The screen frame of a kiosk robot leans back 20 degrees, and this member is its right front edge. Distances run up the slope from the frame's foot line; the body's top rail lies 4 mm below that line and passes under the member. Side plates are joined to its outer face at 18, 44, 240 and 264 mm, 12 mm behind its front face; they stiffen it below 56 and above 228 mm. A cross beam lies behind its front, from 275 to 300 mm, joined at 282 and 293 mm, 11 mm in from the outer face. A push of 50 N at the beam may all come to this side, where a rear brace takes half. Trim is bonded flat on the front; one piece is needed.

Side plates meet one face and the beam another, so I choose 20 x 20 x 2 mm angle, aluminium 6063-T6, sawn square to 295 mm.

It begins 5 mm above the foot line. A square end on a 20 degree lean dips at its rear corner; from the foot line itself it would cut into the top rail, and with the 5 mm it clears the rail by about 1 mm. No mitre is needed.

The free length between the side plates is 172 mm. With 25 N on this member, the moment at their edges is 25 x 86 = 2.2 N·m, or 11 MPa on about 200 mm³.

The two rivet holes for the beam are countersunk to 6.8 mm, so that the trim lies flat. The four in the side leg are plain 4.1 mm, because their rivets' heads sit in the side plates.

The part in build123d (millimetres):

```python
"""Right upright. Its origin is the middle of its heel, 152.5 up the slope from the foot line; x runs down the slope, y inward from the outer face, z back from the front."""

from build123d import *

RIGHT, BACK, UP = Vector(1, 0, 0), Vector(0, 1, 0), Vector(0, 0, 1)
HIGH = (Align.CENTER, Align.CENTER, Align.MAX)
FRAME_X = 252
FRAME_TOP = 434
WALL = 2
LEG = 20
RAIL_X = FRAME_X - WALL
RIVET_HOLE = 4.1
RIVET_SINK = 6.8
LID_T = 4
LID_Z = FRAME_TOP + LID_T
TRIM_T = 2
SLOPE_Y, LEAN, SLOPE_L = 261, 20, 300  # foot, lean and length of the screen frame's face
UPRIGHT_FOOT = 5


def facing(point, out, across=None):
    """A place whose z axis points out of the work: the way a fastener comes from."""
    return Plane(origin=point, x_dir=across, z_dir=out).location


def member(heel, first_leg, second_leg):
    """The place of an angle, by the middle of its heel and the ways that its legs point."""
    return facing(heel, second_leg, first_leg.cross(second_leg))


def other_side(place):
    """The matching place on the left, for a piece that is symmetric or mirrored about its own YZ plane."""
    plane = Plane(place)
    flip = lambda v: Vector(-v.X, v.Y, v.Z)
    return facing(flip(plane.origin), flip(plane.z_dir), -flip(plane.x_dir))


def both(*places):
    return [*places, *map(other_side, places)]


UP_SLOPE, INTO_SLOPE = UP.rotate(Axis.X, -LEAN), BACK.rotate(Axis.X, -LEAN)


def slope(x, along, deep):
    """A point so far up the screen frame's face, and so deep behind it."""
    return Vector(x, SLOPE_Y, LID_Z) + UP_SLOPE * along + INTO_SLOPE * deep


UPRIGHT_L = SLOPE_L - UPRIGHT_FOOT
UPRIGHT_AT = member(slope(RAIL_X, UPRIGHT_FOOT + UPRIGHT_L / 2, TRIM_T), -RIGHT, INTO_SLOPE)
BEAM_RIVETS = both(*[facing(slope(RAIL_X - 11, SLOPE_L - down, TRIM_T), -INTO_SLOPE) for down in (7, 18)])
UPRIGHT_RIVETS = both(*[facing(slope(FRAME_X, along, TRIM_T + 12), RIGHT) for along in (18, 44, 240, 264)])


def drill(at, places, d, depth=14, sink=0):
    """Holes under the given fasteners, in the piece that stands at `at`; sink: the diameter of a 90 degree countersink."""
    with Locations(*[at.inverse() * place for place in places]):
        Cylinder(d / 2, depth, align=HIGH, mode=Mode.SUBTRACT)
        if sink:
            Cone(d / 2, sink / 2, (sink - d) / 2, align=HIGH, mode=Mode.SUBTRACT)


def sunk_rivets(at, places):
    drill(at, places, RIVET_HOLE, 2 * WALL, RIVET_SINK)


def angle_section(w, h, wall=WALL):
    with BuildSketch(Plane.YZ) as section:
        Polygon((0, 0), (w, 0), (w, wall), (wall, wall), (wall, h), (0, h), align=None)
    return section.sketch


with BuildPart() as upright:
    extrude(angle_section(LEG, LEG), UPRIGHT_L / 2, both=True)
    sunk_rivets(UPRIGHT_AT, UPRIGHT_RIVETS + BEAM_RIVETS)

result = upright.part
```
